Please design the seal between a motor controller's aluminium cap and its plastic floor. The box sits on a drone's arm, runs hot and is hosed down.

Datum is the centre of the joint, x along the arm. Cap and floor are both 158 x 64 mm there with 7 mm corners, and stops hold them 1.6 mm apart. The stops are 8 mm round, at x -52 and 42, y ±36. The cap's rim is about 3 mm wide.

Five hexagonal brass posts, 8 mm across flats with corners along x, come down through the joint at (6, ±7), (21, 0), (39, 0) and (57, 0). So do a 3.9 mm cable at (-5, 1) and a 5.2 mm one at (-6, -12.5); on half of the boxes a 5.2 mm plug takes the latter's place. The holes in the floor are all larger than what passes through. 40,000 a year.

A ring under the rim would leave seven leaks, because the posts and cables pass through oversize holes in the floor. So the seal is a whole sheet that covers the floor and closes round each of them.

Silicone keeps its spring when hot. The sheet is 2 mm thick and is squeezed to 1.6 mm, by a fifth, which seals the rim without lifting the cap off its stops. Everything is flat, so a steel-rule die cuts outline and holes together.

Each opening is smaller than what goes through it. The hexagons are 7.6 mm across flats for the 8 mm posts, and the cable holes are 3.1 and 4.4 mm, 0.8 mm under size. The rubber stretches and grips the posts, the cables and the plug. On the cables and the plug 0.2 mm would be too little: a steel-rule die holds such small holes to about ±0.25 mm and a cable's sheath varies by about ±0.1 mm, so at worst a hole would be 0.15 mm too large and let water in. 0.8 mm leaves at least 0.45 mm of grip. The outline is 158 × 63.6 mm, just narrow enough to pass between the round stops, so it needs no screw holes.

The model, in FreeCAD:

```python
"""Controller seal. A silicone sheet under the case's rim, stretched over the terminal posts and the cables."""

import math
import FreeCAD as App
import Part
from FreeCAD import Vector


def sin(a): return math.sin(math.radians(a))


def cos(a): return math.cos(math.radians(a))


def polar(r, a): return r * cos(a), r * sin(a)


ESC_L = 156
ESC_W = 62
SEAL_T = 2
SUPPLY_POSTS, PHASE_POSTS, CONTROL_PLUG, DISC_PLUG = [(6, 7), (6, -7)], [(21, 0), (39, 0), (57, 0)], (-5, -1), (-6, 12.5)  # on the board, which hangs face down
TERMINAL_FLATS = 8
CONTROL_CABLE = 3.9
DISC_CABLE = 5.2


def hexagon_corners(across):
    return [polar(across / 2 / cos(30), a) for a in range(0, 360, 60)]


def prism(points, height):
    corners = [Vector(x, y, 0) for x, y in points]
    return Part.Face(Part.makePolygon(corners + corners[:1])).extrude(Vector(0, 0, height))


def gripping(sized): return [(at, round(d - 0.8, 1)) for at, d in sized]  # die and sheath can take up 0.35 of this


TERMINALS = [(x, -y) for x, y in SUPPLY_POSTS + PHASE_POSTS]
CABLE_PORTS = [((x, -y), d) for (x, y), d in ((CONTROL_PLUG, CONTROL_CABLE), (DISC_PLUG, DISC_CABLE))]


def terminal_windows():
    return [[(x + dx, y + dy) for dx, dy in hexagon_corners(TERMINAL_FLATS - 0.4)] for x, y in TERMINALS]


length, width = ESC_L + 2, ESC_W + 1.6
seal = Part.makeBox(length, width, SEAL_T, Vector(-length / 2, -width / 2, 0))
seal = seal.makeFillet(7, [e for e in seal.Edges if e.BoundBox.ZLength > SEAL_T / 2])

windows = [prism(window, SEAL_T) for window in terminal_windows()]
holes = [Part.makeCylinder(d / 2, SEAL_T, Vector(x, y, 0)) for (x, y), d in gripping(CABLE_PORTS)]
for tool in windows + holes:
    seal = seal.cut(tool)

result = seal
Part.show(result)
```
